A toy drone's propeller is carried by a short shaft that takes up to 0.7 N of lift and 8 mN m at 6,250 rpm, in damp air. Measured from its lower end, the shaft runs in two 3 mm bronze bushes, from 0.4 to 3.4 mm and from 16.8 to 19.8 mm; a gear's hub fills 3.55 to 15.35 mm, a 0.3 mm thrust washer lies under the upper bush, and the propeller's hub sits from 21.4 mm up, with a 1 mm floor over the shaft's end at 25 mm. The owner must be able to change the propeller with a small screwdriver, and 240,000 shafts are needed a year.

Lift has to pass from the shaft into the upper bush, so the shaft needs a shoulder. Turning it from bar would waste metal on 240,000 pieces; heading stainless wire forms a 4 mm collar, 1 mm thick. It sits at 15.35 to 16.35 mm, under the washer, and the gear is pressed up against its lower side.

The journals are ground to 2.97 mm for a running fit in the 3 mm bushes. At the top a flat 0.3 mm deep and 4 mm long turns the propeller.

The end is drilled 6.5 mm deep and tapped M1.6 for 5 mm, so one screw through the hub's floor holds the propeller. About 0.4 mm of steel remains between thread and flat. Chamfers of 0.2 mm lead the ends into bushes and hub.

The model, in CadQuery:

```python
"""Rotor shaft. From its lower end."""

import cadquery as cq

WALL = 1.0
NECK_TOP = 45.1
CARRIER_TOP = 24.7
BUSH_BORE = 3
BUSH_L = 3
SHAFT_D = BUSH_BORE - 0.03  # 3 d8 in the bushes' H7
SHAFT_Z, SHAFT_TOP, SHAFT_CHAMFER, SHAFT_FLAT, SHAFT_FLAT_L = 24.3, 49.3, 0.2, 0.3, 4
COLLAR_D, COLLAR_H = 4, 1  # it carries the lift, and the wheel is pressed up against it
BUSH_ZS = (CARRIER_TOP, NECK_TOP - WALL - BUSH_L)
END_FLOAT, WASHER_T = 0.3, 0.3
WASHER_Z = BUSH_ZS[1] - WASHER_T - END_FLOAT / 2
HUB_ZS = (BUSH_ZS[0] + BUSH_L + END_FLOAT / 2, WASHER_Z - COLLAR_H)
PROP_SCREW = dict(d=1.6, length=5, head=3.2, high=1.3, pitch=0.35, core=1.25, tapped=5, drilled=6.5)  # ISO 7045 M1.6 x 5

top = SHAFT_TOP - SHAFT_Z

collar = (
    cq.Workplane("XY", origin=(0, 0, HUB_ZS[1] - SHAFT_Z))
    .circle(COLLAR_D / 2)
    .extrude(COLLAR_H)
    .edges("%CIRCLE")
    .fillet(SHAFT_CHAMFER)
)
flat = cq.Workplane("XY", origin=(SHAFT_D / 2 - SHAFT_FLAT, 0, top - SHAFT_FLAT_L)).box(
    SHAFT_D / 2 + SHAFT_FLAT, 2 * SHAFT_D, SHAFT_FLAT_L + 1, centered=(False, True, False)
)

shaft = (
    cq.Workplane("XY")
    .circle(SHAFT_D / 2)
    .extrude(top)
    .edges("%CIRCLE")
    .chamfer(SHAFT_CHAMFER)
    .union(collar)
    .faces(">Z")
    .workplane(origin=(0, 0, top))
    .hole(PROP_SCREW["d"], PROP_SCREW["tapped"])
    .faces(">Z")
    .workplane(origin=(0, 0, top))
    .hole(PROP_SCREW["core"], PROP_SCREW["drilled"])
    .cut(flat)
)

result = shaft
```
